Half of a toy puppy's right thigh, on the body's side. It joins the driven hip to a rigid shin. Datum: the hip's axis on the leg's seam plane; x toward the body, y back, z up; mm.

- Hub: a hexagonal taper, the two opposite corners along y cut, 7 across flats at x 1.8, widening 1° a side to a shoulder at x 11.7. An axial 2.6 screw draws it in.
- A body peg, radii 10 to 14.5 and 184 to 202° from y toward z, reaches x 10. The leg swings 20° forward and 70° back, and must stop 5° beyond.
- Shin: 4.35 posts at (y, z) (25.5, -28) and (12.5, -31), shoulders at x 2; a rib at x 9.05; a hollow for an oval thigh, 57.4 by 42.4, centred at (-2, 1.5), its long axis running back and down at 52° to y.
- Loads: 50 N sideways at the paw, 79 below the axis; 1.05 N m about it.
- 100,000 a year, silver.

Sideways load decides the inside. Two 2 mm tongues on the shin's posts, one from each thigh half, lie loose on each other and would alone see 50 × 51 / (2 × 12 × 2² / 6) = 160 MPa between their holes, about four times what ABS bears. So a box with 1.6 mm walls runs from the hip's boss down into the shin. It is 9 mm deep in this half and meets the shin's rib; the tongue only locates and holds.

The piece is injection moulded in ABS, drawn along x, then sprayed silver. The skin is an oval, 57 by 42 mm, which leaves 0.2 mm in the shin's hollow.

The hub's socket is 6.96 mm across flats at its floor, 0.04 less than the hub, so the screw pulls the taper tight.

The peg runs in a slot 118° long: 18° of peg, 90° of swing and 5° at each end. It also keeps the leg from going on half a turn out.

The part in FreeCAD (millimetres):

```python
"""Right thigh inner. The hip's axis, the brief's datum, lies here at y 102, z 89."""

from math import acos, atan2, cos, degrees, dist, pi, radians, sin, sqrt, tan
import FreeCAD as App
import Part
from FreeCAD import Vector

WALL = 1.8
DRAFT = 1
BLEND = 0.8  # inside corners between walls, half a wall
HIP = (102, 89)
HIND = 127.5  # the shin's outlines are listed this far forward of where it stands
HIP_RANGE = (-20, 70)
BIG_CLEAR = 2.8
TONGUE = [(0, 61), (-13, 58)]
LUG_T, LUG_R, LUG_HOLE = 2, 4.2, 4.6
KNEE, KNEE_H, KNEE_WALL = [(-6.6, 60.6, 2.6), (-9.6, 71.8, 2.6), (-23, 86.7, 2.6), (-14.6, 69.2, 2.6)], 9, 1.6  # a box from the hip's boss into the shin takes side loads
DRUM_X = (-11.7, 5.5, 12.5)
LEG_STOPS = {HIP: (10, 14.5, HIP_RANGE)}  # a peg on the torso, between two radii, runs in a slot of the leg
STOP_ANGLES = (184, 202)
OVERTRAVEL = 5
THIGH, THIGH_SIZE, THIGH_TILT = (100, 90.5), (57, 42), -52
THIGH_IN = [(0, 1), (-3, 0.985), (-6, 0.945), (-8.5, 0.88), (-10.3, 0.8), (-11.4, 0.71), (DRUM_X[0], 0.64)]
HUB_AF = 7
HUB_TIGHT = 0.04


def polar(centre, radius, angle):
    return centre[0] + radius * cos(radians(angle)), centre[1] + radius * sin(radians(angle))


def rod(at, start, end, d):
    """A round of diameter d along X."""
    return Part.makeCylinder(d / 2, end - start, Vector(start, *at), Vector(1, 0, 0))


def grown(corners, by):
    """The same corners, listed anticlockwise, with each side moved outward."""
    sides = list(zip(corners, corners[1:] + corners[:1]))
    out = [((b[1] - a[1]) / dist(a, b), (a[0] - b[0]) / dist(a, b)) for a, b in sides]
    return [(p[0] + by * (m[0] + n[0]) / (1 + m[0] * n[0] + m[1] * n[1]), p[1] + by * (m[1] + n[1]) / (1 + m[0] * n[0] + m[1] * n[1]))
            for p, m, n in zip(corners, out[-1:] + out[:-1], out)]


def spline(spots, closed=False):
    curve = Part.BSplineCurve()
    curve.interpolate(spots, PeriodicFlag=closed)
    return curve.toShape()


def line(a, b):
    return Part.LineSegment(a, b).toShape()


def prism(corners, start, end, draft):
    """A polygon drawn along X from start to end, which widens toward end by its draft."""
    wide = grown(corners, abs(end - start) * tan(radians(draft)))
    wires = [Part.makePolygon([Vector(x, *p) for p in ring + ring[:1]]) for x, ring in ((start, corners), (end, wide))]
    return Part.makeLoft(wires, True, True)


def oval(at, wide, high, tilt=0):
    c, s = cos(radians(tilt)), sin(radians(tilt))
    ring = [(wide / 2 * cos(k * pi / 8), high / 2 * sin(k * pi / 8)) for k in range(16)]
    return [(at[0] + a * c - b * s, at[1] + a * s + b * c) for a, b in ring]


def hull_wire(along, circles):
    """The outline that wraps circles (y, z, radius), listed anticlockwise."""
    ways = [degrees(atan2(q[1] - p[1], q[0] - p[0]) - acos((p[2] - q[2]) / dist(p[:2], q[:2]))) for p, q in zip(circles, circles[1:] + circles[:1])]
    on = lambda c, angle: Vector(along, *polar(c, c[2], angle))
    edges = []
    for c, after, came, goes in zip(circles, circles[1:] + circles[:1], ways[-1:] + ways[:-1], ways):
        edges.append(Part.Arc(on(c, came), on(c, came + (goes - came) % 360 / 2), on(c, goes)).toShape())
        edges.append(line(on(c, goes), on(after, goes)))
    return Part.Wire(edges)


def hull(circles, start, end, draft=0.0, more=0.0):
    """A plate or tub that wraps circles, each `more` larger; it widens toward end by its draft."""
    wire = lambda along, extra: hull_wire(along, [(a, b, r + more + extra) for a, b, r in circles])
    if not draft:
        return Part.Face(wire(start, 0)).extrude(Vector(end - start, 0, 0))
    return Part.makeLoft([wire(start, 0), wire(end, abs(end - start) * tan(radians(draft)))], True, True)


def floored(solid, level, r=BLEND):
    """A solid with the edges that lie at a level of X rounded."""
    return solid.makeFillet(r, [edge for edge in solid.Edges if abs(edge.CenterOfMass.x - level) < 1e-3])


def hexagon(at, flats):
    return [polar(at, flats / sqrt(3), 60 * k) for k in range(6)]


def thigh_shape(inset=0.0, past=0.0):
    """A smooth cup through copies of an oval, scaled about the hip."""
    deep = abs(THIGH_IN[-1][0])
    corners = oval(THIGH, *(size - 2 * inset for size in THIGH_SIZE), THIGH_TILT)
    wires = []
    for x, k in THIGH_IN:
        along = x * (deep - inset + past) / deep + past
        spots = [Vector(along, HIP[0] + (a - HIP[0]) * k, HIP[1] + (b - HIP[1]) * k) for a, b in corners]
        wires.append(Part.Wire([spline(spots, True)]))
    return Part.makeLoft(wires, True, False, False, 8).mirror(Vector(0, 0, 0), Vector(1, 0, 0))


def tongue(root):
    """The plate by which a shoulder or thigh is screwed into the leg below it."""
    return hull([(*TONGUE[1], LUG_R), (*TONGUE[0], LUG_R), *root], 0, LUG_T)


THIGH_ROOT = [(-14, 72, 5)]


def knee(start, end, more=0.0, draft=-DRAFT):
    """The thigh's box."""
    return hull(KNEE, start, end, draft, more).translated(Vector(0, HIND, 0))


def spigot(at, flats):
    """A hexagon with two corners cut short: a leg goes on it one way only, its stop slot over the peg."""
    corner, short = flats / sqrt(3), flats / 2
    side = [(corner / 2, -short), (short, (short - corner) * sqrt(3)), (short, (corner - short) * sqrt(3)), (corner / 2, short)]
    return [(at[0] + k * a, at[1] + k * b) for k in (1, -1) for a, b in side]


def hub_socket(at):
    """The screw draws this taper tight on the hub."""
    return [prism(spigot(at, HUB_AF - HUB_TIGHT), WALL, 13, DRAFT), rod(at, -1, 3, BIG_CLEAR)]


def stop_slot(at):
    """Its ends meet the peg OVERTRAVEL degrees beyond the leg's range."""
    inner, outer, (low, high) = LEG_STOPS[at]
    start, end = STOP_ANGLES[0] - high - OVERTRAVEL, STOP_ANGLES[1] - low + OVERTRAVEL
    arc = lambda r, a, b: [Vector(8, *polar(at, r, a + (b - a) * k / 6)) for k in range(7)]
    near, far = arc(inner - 0.4, start, end), arc(outer + 0.4, end, start)
    wire = Part.Wire([spline(near), line(near[-1], far[0]), spline(far), line(far[-1], near[0])])
    return Part.Face(wire).extrude(Vector(6, 0, 0))


def hub_mount(room, half, at):
    """Hollows a thigh half round its hub, with a socket on the inner side."""
    hollow = room.cut(prism(hexagon(at, HUB_AF + 2.9), -2, 13, DRAFT))
    mounted = half.cut(hollow)
    lug_holes = [rod((y + HIND, z), -1, 3, LUG_HOLE) for y, z in TONGUE]
    for tool in [*hub_socket(at), stop_slot(at), *lug_holes]:
        mounted = mounted.cut(tool)
    return mounted


def across(face):
    """The X part of a face's normal at its middle."""
    u0, u1, v0, v1 = face.ParameterRange
    return face.normalAt((u0 + u1) / 2, (v0 + v1) / 2).x


def rib_roots(room):
    """A room in the thigh, rounded where the knee's ribs meet the thigh's wall."""
    solid = room.Solids[0]
    ribs = [face for face in solid.Faces if face.Area < 300 and abs(across(face)) < 0.1]
    rib_edges = [edge for rib in ribs for edge in rib.Edges]
    roots = [edge for edge in solid.Edges if edge.CenterOfMass.x > 0 and sum(edge.isSame(other) for other in rib_edges) == 1]
    return solid.makeFillet(BLEND, roots)


def thigh_room():
    """The knee's box is open to the seam, and inside the thigh its walls run on as ribs."""
    room, floor = thigh_shape(WALL, 1), KNEE_H - WALL
    floor = KNEE_H - KNEE_WALL if WALL == KNEE_WALL else floor
    around = rib_roots(room.cut(knee(-3, 20, 0, DRAFT)))
    inside = rib_roots(room.common(knee(-3, 20, 0.05 - KNEE_WALL)))
    return around.multiFuse([inside, floored(knee(-1, floor, -KNEE_WALL), floor)])


def thigh_half():
    plate = tongue(THIGH_ROOT).translated(Vector(0, HIND, 0))
    blank = thigh_shape().multiFuse([plate, knee(0, KNEE_H)]).removeSplitter()
    return hub_mount(thigh_room(), blank, HIP)


result = thigh_half()
Part.show(result)
```
